Front face of a cabinet with four compartments, behind their doors; 200 a year. Each compartment's datum is its hinge seam and lower seam: y -285 and 0, z 370 and 785 on the robot. From that datum, mm:
- Tote, 190 wide and 345 high, slides out centred on y 139.5, over a floor at z 30.8.
- Foam door seal, 6 wide, presses round y 38 to 269, z 30.8 to 384.2, with 36 N.
- Lock mouth, 20 x 8, at y 258.2, z 220.
- Door stay, 16 x 2, passes at z 18.75; at y 142.5 when shut, swinging toward the hinge.
- Hinges: M4 at y 0, z 39, 57, 358 and 376, into uprights behind.
- The last upright, at robot y 285, has no hinges.
- Room: robot z 370 to 1199.5.
- Wiped daily.

One flat sheet serves all four compartments. The hinge holes, lock slots and tote mouths are then cut in one laser run, so they keep their places to each other. The doors' seams are set with shims, when the outer skins are bonded to the hung doors. I use 1.5 mm aluminium: the seal presses with only 36 N a door, and the hinges clamp the sheet to the uprights. White powder coat makes it wipeable.

The sheet is 600 x 828 mm. Each mouth is 203 wide, 6.5 more than the tote on either side, and its lower edge is flush with the floor at 30.8, so a tote slides out without a step. The sheet left beside the mouth hides the lock, which gets its own 21 x 10 slot inside the seal. The stay passes a 54 x 5 slot below the seal. Three more screws hold the edge that has no hinges.

The model, in FreeCAD:

```python
"""Fascia, in the robot's y and z; its face toward the doors is x = 0."""

import FreeCAD as App
import Part
from FreeCAD import Vector

HALF_W = 235
WALL = 3  # formed ABS
BAY, TIER = 285, 415  # pitch of the doors, along and up
SILL = 370
M4_CLEAR = 4.5
SHEET_T = 1.5
PROFILE = 30
FRONT_X = -188
TIERS = (SILL, SILL + TIER)
UNITS = [(y, z) for z in TIERS for y in (-BAY, 0)]
MOUTH_X = FRONT_X - PROFILE / 2
FASCIA_X = MOUTH_X - SHEET_T
FASCIA_SCREWS = [(BAY, SILL + TIER + k * 340) for k in (-1, 0, 1)]
LINER_T = 0.8
LINER_LOW = 30
LINER_FAR = BAY - PROFILE / 2
LINER_FLOOR = LINER_LOW + LINER_T
MOUTH_Y = 139.5
MOUTH_W = 203
MOUTH_H = TIER - 2 * LINER_FLOOR
MOUTH_R = 4
GASKET_FITTED = 3.5
SKIN_X = WALL - HALF_W  # the inner face of a door's skin
INNER_X = FASCIA_X - GASKET_FITTED
INNER_STEP = 20
LEAF_L = 36
HINGE_Z = 30
LEAF_HOLES = (9, 27)
FRAME_LEAF_ZS = (HINGE_Z, TIER - HINGE_Z - LEAF_L)  # their pins face each other, so the door can't be lifted
STAY_W = 16
STAY_T = 2
STAY_SHOULDER = 2.5
STAY_DOOR = ((SKIN_X + INNER_X) / 2, BAY / 2)
STAY_Z = INNER_STEP - (STAY_SHOULDER + STAY_T) / 2
LOCK = (58, 22, 73)
LOCK_Z = 220
LOCK_MOUTH = (20, 8)
LOCK_Y = LINER_FAR - LINER_T - LOCK[1] / 2


def circles(points, d):
    return [Part.makeCylinder(d / 2, SHEET_T, Vector(0, y, z), Vector(1, 0, 0)) for y, z in points]


def rounded_rectangle(y, z, width, height, radius):
    """A sheet-thick rounded rectangle, centred on y and z."""
    box = Part.makeBox(SHEET_T, width, height, Vector(0, y - width / 2, z - height / 2))
    corners = [e for e in box.Edges if e.BoundBox.XLength > SHEET_T / 2]
    return box.makeFillet(radius, corners)


fascia = rounded_rectangle(0, SILL + TIER, 2 * BAY + PROFILE, 2 * (TIER - 1), 3)

openings = []
for y, z in UNITS:
    openings.append(rounded_rectangle(y + MOUTH_Y, z + TIER / 2, MOUTH_W, MOUTH_H, MOUTH_R))
    openings.append(rounded_rectangle(y + LOCK_Y, z + LOCK_Z, LOCK_MOUTH[0] + 1, LOCK_MOUTH[1] + 2, 1))
    # the stay swings in this slot
    openings.append(rounded_rectangle(y + STAY_DOOR[1] + STAY_W / 2 + 3 - 54 / 2, z + STAY_Z + STAY_T / 2, 54, STAY_T + 3, 1))
openings += circles(FASCIA_SCREWS + [(y, z + hinge + hole) for y, z in UNITS for hinge in FRAME_LEAF_ZS for hole in LEAF_HOLES], M4_CLEAR)

result = fascia.cut(openings)
Part.show(result)
```
